Inside a toy quadcopter's belly, one piece must locate a loose 25 x 42 x 7.5 mm cell, which may swell a little, and carry the flight board above it. From the floor at the craft's middle, with y to the tail, the cell lies on a door at z = 4.5 centred on y = -4, two cored bosses for 1.4 mm screws end at z = 12.8 at (±17.4, 0), and the board's underside is at z = 17 with holes at (±13, -19) and (±13, 25). The door's two 2.1 mm hinge pins lie at y = -28, from x = ±12.8 to ±15.2, in troughs that open upward in the belly floor at z = 4.5; their tops are at z = 4.35, and the piece must shut them in. The piece also keeps down a 3.5 mm high switch on the belly floor at (-17.4, 8) and two 3 mm nose lamps whose tops are at z = 10.5 at (±5.7, -40.4), and keeps a user's tug on the battery socket off its two 1.7 mm leads' solder joints at (8.4, 22) and (8.4, 25.2); yearly need 200,000.

All these jobs lie in one straight draw, so a single ABS moulding does them, parted through its ceiling. The ceiling is 1 mm thick at z = 12.8, which leaves the cell 0.8 mm to swell. Side walls 26 mm apart give it 0.5 mm each side, and stops at front and back do the same lengthwise.

Four posts rise to z = 17 for the board. Downward, two ribs end on the switch and two fingers on the lamps, so neither needs a screw of its own. Two ears take the cradle's own screws. The front ends of the side walls reach down to z = 4.5 across the troughs, and so keep the door's pins in with 0.15 mm of play.

The leads pass through a cleat 1.6 mm thick, beside their solder points. Its notches are 1.3 mm wide, so each 1.7 mm lead is squeezed by 0.4 mm and the pull ends there. Arches in the side walls let the leads' slack lie beside the bay, and windows lighten the ceiling and let the socket through.

CAD program (build123d, mm):

```python
"""Battery cradle."""

import math
from build123d import *

WALL = 1
DRAFT, LEAST_DRAFT = 1, 0.6
LEAD_IN = 0.3
PILOT_D, CLEAR_D, BOSS_D = 1.1, 1.6, 3.2
BELLY_Z = 3.5
SLOT_PITCH = 3.8
SLOT_Z = 9
FLOOR_Z = BELLY_Z + WALL
CELL_W, CELL_L, CELL_T, CELL_Y, CELL_ROOM, CELL_SWELL = 25, 42, 7.5, -4, 0.5, 0.8  # pouch cell 752540
BAY_W, BAY_Z = CELL_W + 2 * CELL_ROOM, FLOOR_Z + CELL_T + CELL_SWELL
BAY_FRONT, BAY_STOP, BAY_END = CELL_Y - CELL_L / 2 - CELL_ROOM, CELL_Y + CELL_L / 2 + CELL_ROOM, 30
WINDOW_W, YOKE_W, STOP_X = 21, 5.2, 9.8
CRADLE_WALL, CRADLE_END, CRADLE_SCREW_X, TONGUE_W = 1.1, 28.2, 17.4, 4
CRADLE_ARCHES, ARCH_H = [(-21, -2), (2, 14), (BAY_STOP + CRADLE_WALL, 2 * BAY_END)], 6.5  # y from, y to; the last gives the battery leads the body's whole width
CLEAT_X, CLEAT_T, CLEAT_Z, CLEAT_SLOT, BAR_Z = 2.3, 1.6, (11.5, 16.6), 1.3, 16  # the cleat squeezes each lead of the battery socket by 0.4
HINGE_Y = -28
HINGE_D = 2.1
SWITCH_AT = (-CRADLE_SCREW_X, 8)
SWITCH_H = 3.5
KEEPER_PITCH = 7.8
KEEPER_T = 1.2
LED_D = 3
NOSE_LED_X, NOSE_LED_Y = 1.5 * SLOT_PITCH, -38
FINGER_D = 2
FINGER_X = 2.4
BOARD_W = 32
BOARD_L = 50
BOARD_CORNER = 3
BOARD_Y, BOARD_Z = 3, 17
BOARD_HOLES = [(sx * (BOARD_W / 2 - BOARD_CORNER), sy * (BOARD_L / 2 - BOARD_CORNER)) for sx in (-1, 1) for sy in (-1, 1)]
BOARD_POSTS = [(x, y + BOARD_Y) for x, y in BOARD_HOLES]
POWER_AT, PAD_PITCH, LEAD_Z = (8.4, 20.6), 3.2, 14.3  # where the battery socket's leads are soldered into the board, and their height in the cleat
POWER_PADS = [(POWER_AT[0], POWER_AT[1] + side * PAD_PITCH / 2) for side in (-1, 1)]


def tan(angle):
    return math.tan(math.radians(angle))


def level(z):
    return Plane.XY.offset(z)


def dish(plan, z0, z1, lean=DRAFT, edge=0):
    """A plan at z0, drawn up or down to z1 with sides that lean in, and its far edge rounded."""
    with BuildPart() as body:
        with BuildSketch(level(z0)):
            add(plan)
        extrude(amount=abs(z1 - z0), dir=(0, 0, z1 - z0))
        draft(body.faces().filter_by(lambda f: abs(f.normal_at().Z) < 0.5), Plane((0, 0, z0), z_dir=(0, 0, z1 - z0)), lean)
        if edge:
            fillet(body.faces().sort_by(Axis.Z)[-1 if z1 > z0 else 0].edges(), edge)
    return body.part


def post(d, z0, z1, lean=DRAFT, mouth=0):
    """A round post or hole, d across at z0, that narrows toward z1; mouth is a lead-in at z0."""
    way = math.copysign(1, z1 - z0)
    start = [(d / 2 + mouth, z0), (d / 2, z0 + way * mouth)] if mouth else [(d / 2, z0)]
    with BuildPart() as round_post:
        with BuildSketch(Plane.XZ):
            with BuildLine():
                Polyline((0, z0), *start, (d / 2 - abs(z1 - z0) * tan(lean), z1), (0, z1), close=True)
            make_face()
        revolve()
    return round_post.part


def pilot(z0, z1):
    """A cored hole for a thread-forming screw that enters at z0."""
    return post(PILOT_D, z0, z1, LEAST_DRAFT, LEAD_IN)


def block(x0, x1, y0, y1, z0, z1, lean=LEAST_DRAFT):
    """A rib, wall or pocket that has these sizes at z0 and narrows toward z1."""
    with BuildSketch() as plan:
        with Locations(((x0 + x1) / 2, (y0 + y1) / 2)):
            Rectangle(abs(x1 - x0), abs(y1 - y0))
    return dish(plan.sketch, z0, z1, lean)


def notch_plan(y, z, top, width):
    """A notch, open upward, for leads that lie at (y, z); its mouth is flared."""
    with BuildSketch() as plan:
        with Locations((y, 0)):
            half = [(width / 2, z - width / 2), (width / 2, top - 2 * LEAD_IN), (width / 2 + LEAD_IN, top)]
            Polygon(*half, *[(-u, v) for u, v in reversed(half)], align=None)
        fillet(plan.vertices().group_by(Axis.Y)[0], LEAD_IN)
    return plan.sketch


NOSE_LEDS = [Location((sx * NOSE_LED_X, NOSE_LED_Y, SLOT_Z), (0, 0, -90)) for sx in (-1, 1)]

half, front, top = BAY_W / 2, HINGE_Y - HINGE_D, BAY_Z + WALL
bars_y = (BAY_STOP, CRADLE_END - WALL)
over_lamps = [tuple((place * Pos(FINGER_X, 0)).position)[:2] for place in NOSE_LEDS]
keepers_y, keeper_x = [SWITCH_AT[1] + side * KEEPER_PITCH / 2 for side in (-1, 1)], SWITCH_AT[0] - WALL
with BuildPart() as cradle:
    with BuildSketch(level(BAY_Z)):  # ceiling, with two windows over the cell and one over the plug
        with Locations((0, front)):
            Rectangle(BAY_W + 2 * CRADLE_WALL, CRADLE_END - front, align=(Align.CENTER, Align.MIN))
        with Locations((0, BAY_FRONT - WALL)):
            Rectangle(BAY_W, BAY_W, align=(Align.CENTER, Align.MAX), mode=Mode.SUBTRACT)
            Rectangle(TONGUE_W, BAY_FRONT - WALL - over_lamps[0][1], align=(Align.CENTER, Align.MAX))
        with Locations((0, over_lamps[0][1])):
            SlotCenterToCenter(2 * NOSE_LED_X, FINGER_D + LEAD_IN)
        RectangleRounded(2 * CRADLE_SCREW_X + BOSS_D + 2 * WALL, YOKE_W + 2 * WALL, WALL)
        with Locations(*[(keeper_x, y) for y in keepers_y]):
            Rectangle(-half - keeper_x, KEEPER_T, align=(Align.MIN, Align.CENTER))
        with Locations(*BOARD_POSTS):
            Circle(BOSS_D / 2 + LEAD_IN)
        for y0, y1 in ((BAY_FRONT + WALL, -YOKE_W / 2), (YOKE_W / 2, bars_y[0]), (bars_y[0] + WALL, bars_y[1])):
            with Locations((0, (y0 + y1) / 2)):
                RectangleRounded(WINDOW_W, y1 - y0, WALL, mode=Mode.SUBTRACT)
        with Locations((CLEAT_X, bars_y[0])):
            Rectangle(CLEAT_T, CRADLE_END - bars_y[0], align=(Align.CENTER, Align.MIN))
        with GridLocations(2 * CRADLE_SCREW_X, 0, 2, 1):
            Circle(CLEAR_D / 2, mode=Mode.SUBTRACT)
    extrude(amount=WALL)
    for side in (-1, 1):
        add(block(side * half, side * (half + CRADLE_WALL), front, CRADLE_END, BAY_Z, FLOOR_Z))
    for y0, y1 in CRADLE_ARCHES:
        add(block(-BAY_W, BAY_W, y0, y1, FLOOR_Z, FLOOR_Z + ARCH_H, 5 * DRAFT), mode=Mode.SUBTRACT)
    for side in (-1, 1):  # these stop the cell
        add(block(side * STOP_X, side * (half + WALL / 2), BAY_STOP, BAY_STOP + CRADLE_WALL, BAY_Z, FLOOR_Z + LEAD_IN))
    add(block(-half - WALL / 2, half + WALL / 2, BAY_FRONT - WALL, BAY_FRONT, BAY_Z, FLOOR_Z + CELL_T / 2))
    for y in bars_y:  # two bars carry the cleat
        add(block(-WINDOW_W / 2 - WALL, WINDOW_W / 2 + WALL, y, y + WALL, top, BAR_Z))
    for z0, z1 in zip((BAY_Z, top), CLEAT_Z):
        add(block(CLEAT_X - CLEAT_T / 2, CLEAT_X + CLEAT_T / 2, bars_y[0] + WALL / 2, bars_y[1] + WALL / 2, z0, z1))
    with BuildSketch(Plane.YZ.offset(CLEAT_X)):
        for _, y in POWER_PADS:
            add(notch_plan(y + BOARD_Y, LEAD_Z, CLEAT_Z[1], CLEAT_SLOT))
    extrude(amount=CLEAT_T, both=True, mode=Mode.SUBTRACT)
    for y in keepers_y:  # two ribs hold the switch down, and two fingers the nose lamps
        add(block(keeper_x, -half, y - KEEPER_T / 2, y + KEEPER_T / 2, BAY_Z, FLOOR_Z + SWITCH_H))
    with Locations(*over_lamps):
        add(post(FINGER_D, BAY_Z, SLOT_Z + LED_D / 2))
    with Locations(*BOARD_POSTS):
        add(post(BOSS_D + LEAD_IN, top, BOARD_Z))
        add(pilot(BOARD_Z, top - WALL / 2), mode=Mode.SUBTRACT)

result = cradle.part
```
